- Connects a crank to the tail of a robot's upper arm, as one side of a parallelogram.
- Eye centres 1,280 mm apart, axes parallel.
- Each eye holds a spherical roller bearing 40 × 80 × 23 in the rod's middle plane, held by a circlip.
- A lip seal on each side runs on a Ø50 pin: one Ø80 × 13, one Ø72 × 8, each starting 16 mm from the middle plane.
- Both forks are 70 mm wide inside.
- Load along the rod, either way: 30 kN held, 76 kN at peak.
- Oil mist and scale. 300 a year.

The rod only pulls and pushes, so a straight bar with two eyes is enough; what needs care is the eyes. I cast it in one piece of ductile iron. A welded rod would put its seams right beside the bearings.

The shank is 64 × 62 mm with an 8 mm flute in each side. About 3,400 mm² remain, so 76 kN gives 22 MPa. The eyes have an outer radius of 54 mm, which leaves 14 mm round the bearing. Both walls of an eye together have about 1,880 mm², or 40 MPa on average.

All seats step down from one side: Ø80 for bearing and large seal, then Ø72 for the small seal, then the cast hole. Both eyes are therefore bored in one set-up, which keeps their axes parallel and their distance true. The faces lie 32 and 31 mm from the middle, clear of the forks by 3 and 4 mm.

The part in build123d (millimetres):

```python
"""Parallel rod."""

import math
from collections import namedtuple
from functools import cache
from build123d import *

X, Y, Z = Vector(1, 0, 0), Vector(0, 1, 0), Vector(0, 0, 1)
SUB = Mode.SUBTRACT
STOCK = 3  # machining stock on castings
TIGHT = 0.02
HEAVY = 0.05
SLIDING = 0.02  # play of a bearing ring that floats
GROOVES = {2: (3, 1.5), 3: (4.2, 2.3)}  # for an O-ring's cord: width, depth
Circlip = namedtuple("Circlip", "groove width thickness band")
CIRCLIPS = {80: Circlip(83.5, 2.65, 2.5, 5.5), 72: Circlip(75, 2.65, 2.5, 4.5), 47: Circlip(49.5, 1.85, 1.75, 4), 20: Circlip(19, 1.3, 1.2, -2.6)}  # DIN 472 in bores, DIN 471 on the shaft of 20
PITCH = {3: 0.5, 4: 0.7, 5: 0.8, 6: 1, 8: 1.25, 10: 1.5, 12: 1.75, 16: 2, 18: 1.5, 20: 2.5, 24: 3, 27: 2}  # M18 and M27 are fine


def polar(r, angle, u=0, v=0):
    return u + r * math.cos(math.radians(angle)), v + r * math.sin(math.radians(angle))


def housing(bearing):
    return bearing[1] + (SLIDING if bearing in FLOATING else -HEAVY if bearing[1] > 100 else -TIGHT)


LOWER_L = 1280
CENTRE_BEARING = (130, 165, 18)
CROSS_ROLLER = (150, 210, 25)
ROD_BEARING = (40, 80, 23)
ROD_SEAL = (50, 72, 8)
ROD_SEAL_Y = 16
ROD_HALF, ROD_EYE, ROD_FACE, ROD_FLUTE = 32, 54, 32, (36, 1100, 8)
TILT_BEARING = (90, 125, 18)
FLOATING = (CENTRE_BEARING, CROSS_ROLLER, TILT_BEARING)  # k5 on the shaft and H6 in the housing, which leaves them their own clearance


def top(z):
    return Plane.XY.offset(z)


def side(y):
    return Plane.XZ.offset(-y)


def polygon(plane, points, r=0):
    """A polygon; a third number rounds that corner, r all others."""
    spots, ends = [Vector(p[0], p[1]) for p in points], []
    for k, p in enumerate(spots):
        radius = points[k][2] if len(points[k]) > 2 else r
        a, b = (spots[k - 1] - p).normalized(), (spots[(k + 1) % len(spots)] - p).normalized()
        half = math.acos(max(-1, min(1, a.dot(b)))) / 2
        ends.append((p + a * (radius / math.tan(half)), p + (a + b).normalized() * (radius / math.sin(half) - radius), p + b * (radius / math.tan(half))) if radius else (p,))
    edges = []
    for here, there in zip(ends, ends[1:] + ends[:1]):
        edges += [Edge.make_three_point_arc(*here)] if len(here) > 1 else []
        edges += [Edge.make_line(here[-1], there[0])] if (here[-1] - there[0]).length > 1e-6 else []
    return plane * Face(Wire(edges))


def belt(plane, circles, grow=0):
    """The outline that runs anticlockwise round circles (u, v, r); a negative radius is a hollow."""
    circles = [(u, v, r + grow) for u, v, r in circles]
    pairs = list(zip(circles, circles[1:] + circles[:1]))
    normals = [math.degrees(math.atan2(b[1] - a[1], b[0] - a[0]) - math.acos((a[2] - b[2]) / math.dist(a[:2], b[:2]))) for a, b in pairs]
    edges = []
    for k, (a, b) in enumerate(pairs):
        sweep = (normals[k] - normals[k - 1]) % 360 - (360 if a[2] < 0 else 0)
        edges.append(Edge.make_three_point_arc(*(polar(a[2], normals[k] - sweep * t, *a[:2]) for t in (1, 0.5, 0))))
        edges.append(Edge.make_line(polar(a[2], normals[k], *a[:2]), polar(b[2], normals[k], *b[:2])))
    return plane * Face(Wire(edges))


def oblong(plane, u0, u1, v0, v1, r=0):
    return polygon(plane, [(u0, v0), (u1, v0), (u1, v1), (u0, v1)], r)


def centred(plane, size, r=0, u=0, v=0):
    return oblong(plane, u - size[0] / 2, u + size[0] / 2, v - size[1] / 2, v + size[1] / 2, r)


def at(point, way=Z, x=None):
    return Location(Plane(Vector(point), x_dir=x or (Y if abs(way.X) > 0.999 else X - way * way.X), z_dir=way))


def cylinder(point, way, d, length):
    return Solid.make_cylinder(d / 2, length, Plane(at(point, way)))


def spun(section, point=(0, 0, 0), way=Z):
    return at(point, way) * Solid.revolve(polygon(Plane.XZ, section), 360, Axis.Z)


def slab(face, reach, start=0, end=0):
    """An extrusion whose first and last rim are rounded."""
    solid, way = Solid.extrude(face, reach), reach.normalized()
    for radius, level in ((start, face.center().dot(way)), (end, (face.center() + reach).dot(way))):
        if radius:
            solid = solid.fillet(radius, [e for e in solid.edges() if all(abs((e @ t).dot(way) - level) < 1e-3 for t in (0, 0.5, 1))])
    return solid


def drafted(first, last, r):
    """A loft with draft from the first face, rounded at the last."""
    solid = Solid.make_loft([first.outer_wire(), last.outer_wire()], ruled=True)
    return solid.fillet(r, solid.faces().sort_by_distance(last.center())[0].edges())


Cut = namedtuple("Cut", "kind name places way d depth inner above")


def feature(kind):
    def cut(name, places, way, d, depth=0, inner=0, above=0):
        return Cut(kind, name, [Vector(p) for p in (places if isinstance(places, list) else [places])], way, d, depth, inner, above or (STOCK + 1 if kind in ("face", "spigot", "flat") else STOCK + 2 if kind == "back" else 0))
    return cut


faced, bored, spigot, flat, back_faced, grooved, keyseat, channel = map(feature, ("face", "bore", "spigot", "flat", "back", "groove", "keyseat", "channel"))
LEAD = 0.8  # lead-in of bores and spigots


def core_size(d):
    return round(d - PITCH[d], 1)


def circlip_groove(places, way, d):
    """places lie on the flank toward the tool."""
    return grooved("circlip groove", places, way, CIRCLIPS[d].groove, inner=d, above=CIRCLIPS[d].width)


def cutter(c):
    """What a feature takes away at one place, along Z."""
    if c.kind == "turn":
        return spun(c.d)
    if c.kind in ("flat", "keyseat"):
        return Solid.extrude(centred(top(0), c.d[:2], c.d[2]), Z * c.above)
    if c.kind == "channel":
        return Solid.extrude((belt(top(0), c.d, GROOVES[2][0] / 2) - belt(top(0), c.d, -GROOVES[2][0] / 2)).face(), -Z * c.depth)
    r, low = c.d / 2, -c.depth
    if c.kind == "tap":
        core, floor = core_size(c.d) / 2, low - 3 * PITCH[c.d]
        return spun([(0, 1), (r, 1), (r, low), (core, low), (core, floor), (0, floor - 0.6 * core)])
    return spun({"face": [(c.inner / 2, 0), (r, 0), (r, c.above), (c.inner / 2, c.above)],
                 "back": [(0, 0), (r, 0), (r, -c.above), (0, -c.above)],
                 "groove": [(0, 0), (r, 0), (r, -c.above), (0, -c.above)],
                 "bore": [(0, low), (r, low), (r, -LEAD), (r + LEAD, 0), (0, 0)],
                 "spigot": [(c.inner / 2, 0), (r, 0), (r, c.above), (c.inner / 2 - LEAD, c.above), (c.inner / 2 - LEAD, c.depth), (c.inner / 2, c.depth - LEAD)],
                 "ream": [(0, 1), (r, 1), (r, low), (r - 0.04, low), (r - 0.04, low - 0.6), (0, low - 0.6 - 0.6 * (r - 0.1))],
                 "drill": [(0, c.above + 1), (r, c.above + 1), (r, low), (0, low - 0.6 * r)],
                 }.get(c.kind, [(0, c.above + 1), (r, c.above + 1), (r, low), (0, low)]))


def machine(cuts):
    if cuts:
        add([at(p, c.way) * cutter(c) for c in cuts for p in c.places], mode=SUB)


@cache
def rod_casting():
    hollow = ROD_HALF + 300
    with BuildPart() as part:
        add(slab(belt(side(1 - ROD_HALF), [(0, 0, ROD_EYE), (hollow, 170, -300), (hollow, LOWER_L - 170, -300), (0, LOWER_L, ROD_EYE), (-hollow, LOWER_L - 170, -300), (-hollow, 170, -300)]), Y * (2 * ROD_HALF - 2), 7, 7))
        for s in (1, -1):
            width, length, depth = ROD_FLUTE
            add(drafted(*(centred(side(s * (ROD_HALF - d)), (width - d, length - d), 12, 0, LOWER_L / 2) for d in (0, depth + 1)), 4), mode=SUB)
        for z in (0, LOWER_L):
            add(cylinder((0, 0, z), Y, 92, ROD_FACE + STOCK))
            add(cylinder((0, -40, z), Y, ROD_SEAL[1] - 2 * STOCK, 80), mode=SUB)
    return part.part


ROD_CUTS = [faced("eye faces", [(0, ROD_FACE, z) for z in (0, LOWER_L)], Y, 100, inner=60),
            bored("bearing seats", [(0, ROD_FACE, z) for z in (0, LOWER_L)], Y, housing(ROD_BEARING), ROD_FACE + ROD_BEARING[2] / 2),
            bored("seal seats", [(0, -ROD_BEARING[2] / 2, z) for z in (0, LOWER_L)], Y, ROD_SEAL[1], ROD_SEAL_Y + ROD_SEAL[2] - ROD_BEARING[2] / 2),
            circlip_groove([(0, ROD_BEARING[2] / 2 + CIRCLIPS[80].width, z) for z in (0, LOWER_L)], Y, 80)]
blank = rod_casting()
cuts = ROD_CUTS

with BuildPart() as part:
    add(blank)
    machine(cuts)

result = part.part
```
